Design the arm that carries one motor of a quadcopter, measured outward from the aircraft's centre, where four such arms meet at right angles between two flat plates that end at 50 mm and whose M3 screws pass at 21.6 and 42.5 mm. The motor stands on top at 195 mm: its base is 28 mm across, its bell 31 mm, it takes M3 x 6 screws 3 mm deep on circles of 16 to 19 mm at 45 degrees to the arm, and a 6 mm washer and screw head stick out 1.7 mm under its middle. Full thrust is 16 N upward and should bend the arm less than 3 mm at the least mass; three leads lie along the top, landings are on grass, and 800 arms are needed a year.

Stiffness for its mass decides this arm. I rout it from 5 mm 7075-T6 plate, 16 mm wide, and hollow it from below to a 1.2 mm web, so the leads keep a flat top. At the plates' edge the second moment is 90 mm⁴. The stress is 16 x 145 x 3.1 / 90 = 80 MPa and the bend an estimated 2.7 mm with the root held rigidly, which a load test must confirm. A solid arm of the same mass would be 2.5 mm thick, with 21 mm⁴.

The channel is interrupted around both root screws, so they clamp solid metal. The root is mitred at 45 degrees, just short of its neighbours.

At the motor the arm widens to about 28 mm and steps down to 3 mm, which leaves the 6 mm screws their 3 mm of thread. Four slots cover all circles from 16 to 19 mm, and an 8 mm hole clears the washer. Two horns at the end reach 1.8 mm past the bell, so head-on they meet an obstacle before the bell does.

The model, in CadQuery:

```python
"""Arm."""

import math
import cadquery as cq

MOTOR_S = 195
ARM_W = 16
ARM_T = 5
ARM_WEB, CHANNEL_R = 1.2, 4.5
CHANNELS = (((7, 10), (17, 10)), ((26.5, 10), (37.5, 10)), ((48, 10.5), (181, 12.8)))  # s and width at both ends
PAD_S, PAD_T = 184, 3  # the motor pad is stepped down to this thickness
M3_CLEAR = 3.2
STACK = 30.5  # standard flight stack pattern
STACK_S = STACK / math.sqrt(2)
ARM_SCREW_S = 42.5
ROOT_TIP, ROOT_GAP = 4, 0.2  # the mitred roots stop just short of each other
ARM_CORNERS = [(ROOT_TIP, ROOT_TIP - ROOT_GAP, 1), (ARM_W / 2 + ROOT_GAP, ARM_W / 2, 2), (174, ARM_W / 2, 25), (194, 15.5, 30), (213, 9.5, 2)]
ARM_END = (209, 12)
PAD_HOLE_D, PAD_PCD_MIN, PAD_PCD = 8, 16, 19  # motor patterns of 16 to 19 mm


def contour(corners):
    """A polygon whose corners (x, y, radius) are rounded."""
    points = [corner[:2] for corner in corners]
    shape = cq.Sketch().polygon([*points, points[0]])
    for x, y, radius in corners:
        if radius:
            shape = shape.reset().vertices(cq.NearestToPointSelector((x, y, 0))).fillet(radius)
    return shape.reset()


def mirrored(corners):
    return [(x, -y, radius) for x, y, radius in reversed(corners)]


def both_sides(corners):
    return mirrored(corners)[::-1] + corners[::-1]


def arm_channel(ends):
    return contour(both_sides([(s, width / 2, CHANNEL_R) for s, width in ends]))


outline = contour([*mirrored(ARM_CORNERS)[::-1], (ARM_END[0], 0, ARM_END[1]), *ARM_CORNERS[::-1]])
arm = cq.Workplane("XY").placeSketch(outline).extrude(ARM_T)

screw_holes = (
    cq.Workplane("XY")
    .pushPoints([(STACK_S, 0), (ARM_SCREW_S, 0)])
    .circle(M3_CLEAR / 2)
    .extrude(ARM_T)
)
motor_hole = cq.Workplane("XY", origin=(MOTOR_S, 0, 0)).circle(PAD_HOLE_D / 2).extrude(ARM_T)
motor_slots = (
    cq.Workplane("XY", origin=(MOTOR_S, 0, 0))
    .polarArray((PAD_PCD_MIN + PAD_PCD) / 4, 45, 360, 4)
    .slot2D((PAD_PCD - PAD_PCD_MIN) / 2 + M3_CLEAR, M3_CLEAR)
    .extrude(ARM_T)
)
arm = arm.cut(screw_holes).cut(motor_hole).cut(motor_slots)

for ends in CHANNELS:
    arm = arm.cut(cq.Workplane("XY").placeSketch(arm_channel(ends)).extrude(ARM_T - ARM_WEB))

pad_step = cq.Workplane("XY", origin=(PAD_S, 0, 0)).box(
    3 * ARM_W, 3 * ARM_W, ARM_T - PAD_T, centered=(False, True, False)
)
result = arm.cut(pad_step)
```
